The base is the shell that carries everything in a plug-in power supply; 100,000 a year. Millimetres: x right of centre, y behind the face, z above the underside. The bay is 83.5 wide.

- M3 countersunk screws, their heads undercut to 0.75 deep, enter from outside. Floor (x, y): (±33, 11.5), (±33, 21.5), (9, 253), (23, 253). Right wall (y, z): (46.5, 33.7), (245, 33.7). Left wall: (21, 18), (46.5, 33.7), (188, 33.7), (223, 18).
- The handle's tail, 75 wide, lies on the floor (z 1) from y 7.
- Neighbours close the left wall before y 16, from z 5.5 up, and after 228. The face's right flange lies in the plane of the right wall, to y 5.5, z 7.5 to 33.5.
- The face is 1 thick and the case ends at y 259.5. The cover sits between the walls and rounds off above z 38.1.
- A fan fills the full height: x −39.2 to 0.8, from y 230.5.
- Board supports, shank 4.2: (±32, 33), (−12.5, 111), (32, 140), (−32, 196.5), (32, 248). Earth stud M4: (−6, 18.5).
- Latch: 2.5 rivets in the right wall at y 61.5 and 71, z 19. Ahead of y 42.7 it moves through the wall, within z 6.5 to 31.5 as far back as y 23; behind that it narrows from z 11.8 to 26.2 down to z 13 to 25.

One channel, a floor with two walls, gives every neighbour a face to screw to and needs only two long bends. At this volume it comes from a progressive die, in galvanised steel that needs no paint and earths what it touches. I take 1 mm, the thinnest sheet that holds clinched supports and the stud; the tail's z 1 asks for the same.

The channel is 82.5 mm wide, which leaves 1 mm of play in the bay. Screw seats are countersunk 5.5 to 4.2 mm, so no head rubs on the bay.

The fan takes the whole height, so the floor is cut away under it from y 230. The left wall stops at y 228 and, above z 5.2, starts at y 16, where its neighbours take over. The floor's front edge is cut back to y 7 over 76 mm, to let the handle step up onto it.

The right wall has a large window ahead of y 42.7 for the latch, open at the front for the face's flange. Its top runs on as a slit to y 79, above the rivets, which sit in whole sheet. Four diamond-shaped holes, 12.5 × 3.4 mm, lie round the window.

CAD program (FreeCAD, mm):

```python
"""Base."""

import FreeCAD as App
import Part
from FreeCAD import Vector

WIDTH, HEIGHT, LENGTH = 82.5, 40.1, 259.5
T = 1
BEND_R = 1
SIDE = WIDTH / 2
WALL_TOP = 38.2
BASE_FRONT, COVER_FRONT = 1, 16
SCREW_HEAD = 5.5
SCREW_SEAT = 4.2
SCREW_Z = 33.7
DIAMONDS, DIAMOND_L, DIAMOND_H = [(33.3, 33.4), (51, 19), (42.3, 8.4), (32.5, 5.3)], 12.5, 3.4
NICK_Y, NICK_L, NICK_H = 194, 3, 1.2  # notch in the right wall's rim
WALL_END = 228
LEFT_FLANGE_Z = 5.5
TAIL_W = 75
FLOOR_FRONT = 7
TAIL_SCREW_X = 33
TAIL_SCREW_YS = (11.5, 21.5)
LATCH_Z = 19
LATCH_ROOT = 59.5
ROOT_H = 10
SEAT_FRONT, SLIT_END = 42.7, 79  # the part of the wall that carries the latch
RIVETS, RIVET_D, RIVET_HEAD = (61.5, 71), 2.5, 3.9
FAN_S = 40
FAN_L = 28
FAN_X = -19.2
FAN_BACK = LENGTH - T
FAN_FRONT = FAN_BACK - FAN_L
NOTCH_X, NOTCH_Y = FAN_X + FAN_S / 2 + 0.5, FAN_FRONT - 0.5
EDGE_X = 20
MOUNTS, STANDOFF_D = [(-32, 33), (32, 33), (-12.5, 111), (32, 140), (-32, 196.5), (32, 248)], 4.2
STUD = (-6, 18.5)
STUD_D = 4

RIGHT_SCREWS = [(46.5, SCREW_Z), (245, SCREW_Z)]  # points are (y, z)
LEFT_SCREWS = [(SCREW_Z, 46.5), (SCREW_Z, 188), (18, 21), (18, WALL_END - 5)]  # points are (z, y)
TAIL_SCREWS = [(y, side * TAIL_SCREW_X) for y in TAIL_SCREW_YS for side in (-1, 1)]  # points are (y, x)
FLOOR_SCREWS = [(253, EDGE_X + dx) for dx in (-11, 3)]  # points are (y, x)
RIVET_HEADS = [(y, LATCH_Z) for y in RIVETS]  # points are (y, z)


def block(xs, ys, zs):
    size = [b - a for a, b in (xs, ys, zs)]
    return Part.makeBox(*size, Vector(xs[0], ys[0], zs[0]))


def trough(width, bottom, r):
    """Block with its two long lower edges rounded."""
    body = block((-width / 2, width / 2), (BASE_FRONT, LENGTH), (bottom, WALL_TOP))
    edges = [e for e in body.Edges if e.BoundBox.ZMax < bottom + 0.01 and e.BoundBox.YLength > 1]
    return body.makeFillet(r, edges)


def wall_cutter(points):
    """Prism through the right wall; points are (y, z)."""
    outline = Part.makePolygon([Vector(SIDE, y, z) for y, z in points])
    return Part.Face(outline).extrude(Vector(-T, 0, 0))


def countersink(position, direction, seat_d, head_d):
    """90 degree countersunk hole through the sheet, from its outer face inwards."""
    depth = (head_d - seat_d) / 2
    cone = Part.makeCone(head_d / 2, seat_d / 2, depth, position, direction)
    shank = Part.makeCylinder(seat_d / 2, T - depth, position + direction * depth, direction)
    return cone.fuse(shank)


base = trough(WIDTH, 0, BEND_R + T).cut(trough(WIDTH - 2 * T, T, BEND_R))
for room in (
    block((-SIDE, 0), (0, COVER_FRONT), (LEFT_FLANGE_Z - 0.3, HEIGHT)),  # room for the faceplate's flange
    block((-TAIL_W / 2 - 0.5, TAIL_W / 2 + 0.5), (0, FLOOR_FRONT), (0, T)),  # room for the handle's joggle
    block((-SIDE, NOTCH_X), (NOTCH_Y, LENGTH), (0, 3)),  # the fan takes the whole height
    block((-SIDE, 3 - SIDE), (WALL_END, LENGTH), (0, HEIGHT)),  # room for the rear panel's flange
    block((0, SIDE), (NICK_Y - NICK_L / 2, NICK_Y + NICK_L / 2), (WALL_TOP - NICK_H, HEIGHT)),
):
    base = base.cut(room)

# latch window, which runs on as a slit over the rivets
seat = LATCH_Z + ROOT_H / 2
base = base.cut(wall_cutter([
    (0, 7), (3, 7), (10, 3.7), (14, 4.2), (24, 5.8), (24, 10.5), (SEAT_FRONT, 12.5), (SEAT_FRONT, seat + 1), (LATCH_ROOT, seat),
    (SLIT_END, seat), (SLIT_END, seat + 2), (LATCH_ROOT, seat + 2), (23, 32.3), (9, 34.2), (0, 34.2), (0, 7),
]))
for y, z in DIAMONDS:
    base = base.cut(wall_cutter([
        (y - DIAMOND_L / 2, z), (y, z - DIAMOND_H / 2), (y + DIAMOND_L / 2, z), (y, z + DIAMOND_H / 2), (y - DIAMOND_L / 2, z),
    ]))

holes = [countersink(Vector(SIDE, y, z), Vector(-1, 0, 0), SCREW_SEAT, SCREW_HEAD) for y, z in RIGHT_SCREWS]
holes += [countersink(Vector(-SIDE, y, z), Vector(1, 0, 0), SCREW_SEAT, SCREW_HEAD) for z, y in LEFT_SCREWS]
holes += [countersink(Vector(x, y, 0), Vector(0, 0, 1), SCREW_SEAT, SCREW_HEAD) for y, x in FLOOR_SCREWS + TAIL_SCREWS]
holes += [countersink(Vector(SIDE, y, z), Vector(-1, 0, 0), RIVET_D + 0.1, RIVET_HEAD) for y, z in RIVET_HEADS]
holes += [Part.makeCylinder(STANDOFF_D / 2, T, Vector(x, y, 0)) for x, y in MOUNTS]
holes.append(Part.makeCylinder(STUD_D / 2, T, Vector(*STUD, 0)))
for hole in holes:
    base = base.cut(hole)

result = base.removeSplitter()
Part.show(result)
```
